Between a welding robot's forearm and its rolling wrist sits a housing for the roll reducer. Measure from its rear face, on the roll axis. The forearm offers a pilot 125.95 mm across and 2.5 mm high, and twelve M5 clearance holes on a 137 mm circle, two of them 15° either side of the top. The reducer is 126 mm across; its flange bears on a face 70 mm in, with eight M5 screws on a 114 mm circle. The reducer's rear end lies 12 mm in, and grease reaches it from behind. At the front, an 80 × 100 × 10 mm seal runs on the wrist's neck, and the turning wrist begins at 93 mm. A rubber dust ring on the wrist, 143 mm across, closes the gap to the housing's front face. An M8 × 1 gauge, seated 69 mm from the axis, must reach the neck from below at 76 mm. Grease needs an inlet on top and an outlet below, both for M8 × 1 plugs. The housing passes 220 Nm of peak torque and about 130 Nm of static bending, in dust and spatter. Build rate: 800 a year.

Reducer, forearm and seal must share one axis, so this is a ring turned all over. One 126 mm bore, 70 mm deep, takes both the reducer and the forearm's pilot. Its end wall takes the reducer's screws, where it is 22 mm thick, and a 100 mm seat for the seal is sunk 10 mm into its front. The ring is 92 mm long, which leaves 1 mm to the turning wrist.

It is sand-cast in A356, since a solid bar of this size would mostly become chips. The rear is 151 mm across: that leaves a 12.5 mm wall, with 3 mm between the bore and the M5 threads. The outside then falls to 145 mm at the front. Eight M5 screws at about 9 kN and a friction of 0.1 pass 8 × 9 × 0.1 × 57 = 410 Nm, against 220 Nm. Threads are 14 mm deep because the metal is soft. The plugs and gauge get flat spot-faced seats. A small M4 thread on top can take a hose guide.

The part in CadQuery (millimetres):

```python
"""Wrist barrel. z runs forward along the roll axis, with the rear face at z = 280; y is up."""

import cadquery as cq

FOREARM = 600
LEAD_IN = 0.5  # chamfer of every seat and spigot
PITCH = {4: 0.7, 5: 0.8}
FINE_PITCH = 1  # oil plugs and gauge cartridges, M8 x 1
A4_GEAR_D, A4_GEAR_CIRCLE, A4_GEAR_COUNT = 126, 114, 8
WAVE_STEP = 2
BARREL_REAR = 280
BARREL_FRONT = 372
BARREL_D = 148
BARREL_CIRCLE = 137
A4_FACE = -248


def tap_drill(size, depth, pitch):
    """Drill diameter, thread diameter, thread depth and drill depth of a tapped hole."""
    return size - pitch, size, depth, depth + 3 * pitch


A4_SEAT = FOREARM + A4_FACE - WAVE_STEP
A4_GAUGE_R = A4_GEAR_D / 2 + 6  # the cartridge seats outside the reducer's bore

rear_r = (BARREL_D + 3) / 2
front_r = (BARREL_D - 3) / 2
gear_r = A4_GEAR_D / 2

# Turned body, as (radius, z)
result = (
    cq.Workplane("XZ")
    .polyline([
        (rear_r - LEAD_IN, BARREL_REAR),
        (rear_r, BARREL_REAR + LEAD_IN),
        (rear_r, BARREL_REAR + 20),
        (BARREL_D / 2, BARREL_REAR + 23),
        (front_r, BARREL_FRONT - 8),
        (front_r, BARREL_FRONT - LEAD_IN),
        (front_r - LEAD_IN, BARREL_FRONT),
        (50 + LEAD_IN, BARREL_FRONT),
        (50, BARREL_FRONT - LEAD_IN),
        (50, BARREL_FRONT - 10),
        (46 + LEAD_IN, BARREL_FRONT - 10),
        (46, BARREL_FRONT - 10 - LEAD_IN),
        (46, A4_SEAT + LEAD_IN),
        (46 + LEAD_IN, A4_SEAT),
        (gear_r, A4_SEAT),
        (gear_r, BARREL_REAR + LEAD_IN),
        (gear_r + LEAD_IN, BARREL_REAR),
    ])
    .close()
    .revolve(360, (0, 0, 0), (0, 1, 0))
)

# Screw circles of the rear face and the reducer's seat, both drilled from the rear
for level, d, count, start in [
    (BARREL_REAR, BARREL_CIRCLE, 12, 15),
    (A4_SEAT, A4_GEAR_CIRCLE, A4_GEAR_COUNT, 22.5),
]:
    face = cq.Workplane(cq.Plane((0, 0, level), (1, 0, 0), (0, 0, -1)))
    result = (
        result.copyWorkplane(face)
        .polarArray(d / 2, start, 360, count)
        .cboreHole(*tap_drill(5, 14, PITCH[5]))
    )

# Gauge cartridge, drilled through to the bore
gauge = cq.Workplane("XZ", origin=(0, -A4_GAUGE_R, A4_SEAT + 6))
result = (
    result.cut(gauge.circle(18 / 2).extrude(6))
    .copyWorkplane(gauge)
    .pushPoints([(0, 0)])
    .cboreHole(8 - FINE_PITCH, 8, 9, 24)
)

# Oil plugs, above and below
for plane, side in [("ZX", 1), ("XZ", -1)]:
    plug = cq.Workplane(plane, origin=(0, side * (BARREL_D / 2 - 3), BARREL_REAR + 8))
    result = (
        result.cut(plug.circle(13 / 2).extrude(6))
        .copyWorkplane(plug)
        .pushPoints([(0, 0)])
        .cboreHole(*tap_drill(8, 9, FINE_PITCH))
    )

# a blanked thread for a hose guide
result = (
    result.copyWorkplane(cq.Workplane("ZX", origin=(0, BARREL_D / 2, BARREL_REAR + 32)))
    .pushPoints([(0, 0)])
    .cboreHole(*tap_drill(4, 6.5, PITCH[4]))
)

# zero mark of the roll axis; it meets one on the wrist
mark = cq.Solid.makeCone(
    5 / 2 + 1, 0, 5 / 2 + 1,
    pnt=cq.Vector(0, front_r + 1, BARREL_FRONT - 4),
    dir=cq.Vector(0, -1, 0),
)
result = result.cut(cq.Workplane(obj=mark))
```
